A water valve is joined to 1 inch copper tube by a union at each end. This piece is soldered to the tube, away from the valve, and then drawn up by a nut. Its sealing face is the datum.
- Tube: 28.58 mm outside, socket to ASME B16.18.
- Valve end: flat, with a 36 × 2.5 mm O-ring in a recess whose mouth is 40.2 mm across. Metal must meet metal outside the recess.
- Nut: lip 3 mm thick with a 41 mm hole; thread 44.4 mm at its crests. The nut is slipped over the tube first and must pass the socket.
- Load: 27.6 bar inside. On the 41.6 mm sealed diameter that pulls the joint with 3.75 kN.
- Drinking water to 70 °C, lead-free. The maker stocks no dezincification-resistant brass.
- At most 30 mm long.
- Two per valve: 120,000 a year.

Every surface is round, so the piece is turned from hollow bar and parted off, and its seal face is finished in a second chucking. C260 brass is lead-free and solders well. It can lose zinc in aggressive water, which I accept with the alloys in stock.

The socket is 28.7 mm across and 23.5 mm deep. The tube stops on the step to the 26.5 mm bore. Outside it is 32.8 mm, so the wall is 2.05 mm and sees 2.76 × 14.35 / 2.05 = 19 MPa.

The flange is 44 mm across, which just enters the nut's thread and, inside its 0.3 mm edge chamfer, leaves 1.6 mm of flat face all round the recess. The lip bears on it between 41 and 44 mm: 200 mm², or 19 MPa. A 40.5 mm collar in front of the flange centres the nut. A 1.5 mm fillet joins collar and socket. Overall length is 25.5 mm.

CAD program (FreeCAD, mm):

```python
"""Tailpiece."""

import math

import FreeCAD as App
import Part
from FreeCAD import Vector

NUT_LIP = 3
TAIL_D, TAIL_L, TAIL_COLLAR_D, TAIL_FILLET = 32.8, 25.5, 40.5, 1.5
TAIL_FLANGE_D, TAIL_FLANGE_L, TAIL_BORE = 44, 3.3, 26.5
SOCKET_D, SOCKET_L = 28.7, 23.5  # ASME B16.18 solder socket for 1 inch copper tube
BREAK = 0.3
NUT_TOP = TAIL_FLANGE_L + NUT_LIP
COLLAR_TOP, COLLAR_FILLET = NUT_TOP + 0.2, 0.5


def quarter_arc(start, end, center, radius, angle):
    """Quarter circle from start to end, with its middle at angle in the XZ plane."""
    a = math.radians(angle)
    middle = center + Vector(radius * math.cos(a), 0, radius * math.sin(a))
    return Part.Arc(start, middle, end).toShape()


# outside, from the top down
top = Vector(TAIL_D / 2 - BREAK, 0, TAIL_L)
neck_start = Vector(TAIL_D / 2, 0, COLLAR_TOP + TAIL_FILLET)
neck_end = Vector(TAIL_D / 2 + TAIL_FILLET, 0, COLLAR_TOP)
neck_center = Vector(TAIL_D / 2 + TAIL_FILLET, 0, COLLAR_TOP + TAIL_FILLET)
collar_start = Vector(TAIL_COLLAR_D / 2 - COLLAR_FILLET, 0, COLLAR_TOP)
collar_end = Vector(TAIL_COLLAR_D / 2, 0, COLLAR_TOP - COLLAR_FILLET)
collar_center = Vector(TAIL_COLLAR_D / 2 - COLLAR_FILLET, 0, COLLAR_TOP - COLLAR_FILLET)

edges = Part.makePolygon([top, Vector(TAIL_D / 2, 0, TAIL_L - BREAK), neck_start]).Edges
edges.append(quarter_arc(neck_start, neck_end, neck_center, TAIL_FILLET, 225))
edges.append(Part.LineSegment(neck_end, collar_start).toShape())
edges.append(quarter_arc(collar_start, collar_end, collar_center, COLLAR_FILLET, 45))
edges += Part.makePolygon([
    collar_end,
    Vector(TAIL_COLLAR_D / 2, 0, TAIL_FLANGE_L),
    Vector(TAIL_FLANGE_D / 2, 0, TAIL_FLANGE_L),
    Vector(TAIL_FLANGE_D / 2, 0, BREAK),
    Vector(TAIL_FLANGE_D / 2 - BREAK, 0, 0),
    # inside, from the bottom up
    Vector(TAIL_BORE / 2 + BREAK, 0, 0),
    Vector(TAIL_BORE / 2, 0, BREAK),
    Vector(TAIL_BORE / 2, 0, TAIL_L - SOCKET_L),
    Vector(SOCKET_D / 2, 0, TAIL_L - SOCKET_L),
    Vector(SOCKET_D / 2, 0, TAIL_L - BREAK),
    Vector(SOCKET_D / 2 + BREAK, 0, TAIL_L),
    top,
]).Edges

tail = Part.Face(Part.Wire(edges)).revolve(Vector(0, 0, 0), Vector(0, 0, 1), 360)

result = tail
Part.show(result)
```
